A server SSD needs a lower shell that locates and supports its circuit board. Take the middle of the drive's lower edge at the plug end as datum, x forwards and z up. The outline is 100.2 × 69.85 mm and the upper shell closes on it at z 6.7. The board is 1.2 mm thick with its underside at z 2.9, and has 4.0 mm holes at x 27.6, 52.8 and 78.8, y ±16.16, where M2 screws come down to z 3 through the upper shell. Inside, the upper shell's roof is at z 6.7; from it 6.6 mm bosses round these screws, with bores of at least 4.0 mm, and 3 mm rests at x 11, y ±25, come down onto the board's top at z 4.1. Thermal pads press on the board with up to 0.3 MPa: 16 × 16 mm at x 21.5, and 17 × 58 mm at x 40.2 and 65.8. The upper shell's four lugs, 5 mm wide, come down to the base at x 14 and 90.6, from y ±28.4 outwards. The plug, 45.2 wide and 7 deep, is centred on y 4.8. Test pads at x 94.3 must be reachable from below. 200,000 are made a year.

The cover is a shallow tray with many posts, so I die-cast it in aluminium A380 and tap it afterwards. The rim is 1.2 mm thick at the seam and the floor 1.3 mm; the inside has 3° of draft and the outside 2°.

Six bosses, 6.6 mm across, carry the board at z 2.9. On each stands a 3.8 mm spigot that locates the board's hole and takes the M2 thread. The spigots end at z 6.3, 0.4 mm under the upper shell's roof, so the screws clamp the board and not the spigots.

The pad on the controller can press with 0.3 × 256 = 77 N, and each flash pad with 0.3 × 17 × 58 = 296 N. Two 3 mm props, at x 15.5 and 32, carry the board at the controller for this, and two rests support it behind the plug. Each flash row has five more props, at y 0, ±15 and ±30. The bosses alone wouldn't be enough: between them, 26 mm apart, the bare board would sag by about 0.5 mm under the 296 N (FR4 at 20 GPa, taken at full width), and the flash chips' solder joints would take the bending. With props at y ±15 only, the pad's ends would overhang them by 14 mm. Through the props the floor, over twice as stiff as the board, shares the load, which cuts the sag to about a third, under 0.2 mm.

Notches clear the lugs and the plug. A port at x 94.3 opens to the test pads, with a recess for a closing plug. The label's recess is 0.25 mm deep.

The model, in CadQuery:

```python
"""Cover."""

import cadquery as cq

DRIVE_L = 100.2
DRIVE_W = 69.85
DRIVE_R = 3
SIDE = DRIVE_W / 2
MOUNT_X = (14, 90.6)
MOUNT_Y = 30.86
LUG_W, LUG_GAP = 5, 0.15
RECESS, PORT_X, PORT_L, PORT_W = 0.25, 94.3, 6.3, 10.2
SEAM, WALL, FLOOR = 6.7, 1.2, 1.3
NECK_L, NECK_W, PORT_SEAT, PORT_TOP = 3.8, 7.4, 0.7, 1.7
SCREW_X = (27.6, 52.8, 78.8)
SCREWS = [(x, y) for x in SCREW_X for y in (-16.16, 16.16)]
BOSS_D = 6.6
SPIGOT_D = 3.8
SPIGOT_TOP = 6.3
CASE_THREAD = (2, 1.6, 4, 4.7, 2.2)
RESTS, REST_D = [(11, -25), (11, 25)], 3  # they pinch the board behind the plug
PROPS = [(15.5, 0), (32, 0)] + [(x, y) for x in (40.2, 65.8) for y in (-30, -15, 0, 15, 30)]  # they carry the board against the pads' pressure
PLUG_Y = 4.8
PLUG_Z = 3.5
PLUG_W = 45.2
PLUG_L = 7
BOARD_T = 1.2
BOARD_Z = PLUG_Z - BOARD_T / 2
LOW = (True, True, False)


def tapped_hole(size, drill, thread, depth, lead):
    """The room of a blind tapped hole, down from its mouth."""
    return (
        cq.Workplane("XZ")
        .polyline([(0, 0.2), (lead / 2 + 0.2, 0.2), (size / 2, (size - lead) / 2), (size / 2, -thread), (drill / 2, -thread), (drill / 2, -depth),
                   (0, -depth - 0.3 * drill)])
        .close()
        .revolve(360, (0, 0), (0, 1))
    )


def rounded(length, width, corner):
    return cq.Sketch().rect(length, width).vertices().fillet(corner)


def make_flat(length, width, corner, thickness):
    """A flat block with rounded corners, for cutting the recesses."""
    return cq.Workplane("XY").placeSketch(rounded(length, width, corner)).extrude(thickness)


def lugs(gap, out):
    """The plan of the four mounting lugs, grown by a gap and run out past the sides."""
    plan = cq.Workplane("XY")
    for x in MOUNT_X:
        for side in (-1, 1):
            r = side * (LUG_W / 2 + gap)
            y, end = side * MOUNT_Y, side * (SIDE + out)
            plan = (
                plan.moveTo(x - r, end)
                .lineTo(x - r, y)
                .threePointArc((x, y - r), (x + r, y))
                .lineTo(x + r, end)
                .close()
            )
    return plan


def cover_room():
    return (
        cq.Workplane("XY", origin=(DRIVE_L / 2, 0, SEAM))
        .placeSketch(rounded(DRIVE_L - 2 * WALL, DRIVE_W - 2 * WALL, DRIVE_R - WALL))
        .extrude(FLOOR - SEAM, taper=3)
        .faces("<Z").edges().fillet(0.8)
    )


machined = True

cover = (
    cq.Workplane("XY", origin=(DRIVE_L / 2, 0, SEAM))
    .placeSketch(rounded(DRIVE_L, DRIVE_W, DRIVE_R))
    .extrude(-SEAM, taper=2)
    .faces("<Z").edges().fillet(0.8)
    .cut(cover_room())
)

# notches for the lugs and the plug
plug_notch = (
    cq.Workplane("XY", origin=(0, PLUG_Y, 0))
    .placeSketch(rounded(2 * PLUG_L + 0.6, PLUG_W + 0.8, 0.8))
    .extrude(SEAM, taper=1.5)
)
cover = cover.cut(lugs(LUG_GAP + 0.15, 2).extrude(SEAM, taper=1.5)).cut(plug_notch)

# label recess, and the step round the plug
cover = cover.cut(make_flat(50.6, 55.4, 1.5, RECESS).translate((42, 0, 0)))
cover = cover.cut(make_flat(24.2, PLUG_W + 4, 5, RECESS).translate((0, PLUG_Y, 0)))

# service port
cover = (
    cover.union(cq.Workplane("XY", origin=(PORT_X, 0, FLOOR)).box(PORT_L + 1.2, PORT_W + 2, PORT_TOP - FLOOR, centered=LOW))
    .cut(make_flat(PORT_L + 0.2, PORT_W + 0.2, 0.6, PORT_SEAT).translate((PORT_X, 0, 0)))
    .cut(cq.Workplane("XY", origin=(PORT_X, 0, 0)).box(NECK_L, NECK_W, PORT_TOP, centered=LOW))
)

# bosses, with spigots that locate the board
for x, y in SCREWS:
    foot = cq.Vector(x, y, FLOOR)
    cover = cover.union(cq.Workplane(obj=cq.Solid.makeCone(BOSS_D / 2, BOSS_D / 2 - 0.1, BOARD_Z - FLOOR, foot)))
    cover = cover.union(cq.Workplane(obj=cq.Solid.makeCone(SPIGOT_D / 2 + 0.05, SPIGOT_D / 2 - 0.1, SPIGOT_TOP - FLOOR, foot)))

for x, y in RESTS + PROPS:
    foot = cq.Vector(x, y, FLOOR)
    cover = cover.union(cq.Workplane(obj=cq.Solid.makeCone(REST_D / 2, REST_D / 2 - 0.1, BOARD_Z - FLOOR, foot)))

if machined:
    for x, y in SCREWS:
        cover = cover.cut(tapped_hole(*CASE_THREAD).translate((x, y, SPIGOT_TOP)))

result = cover
```
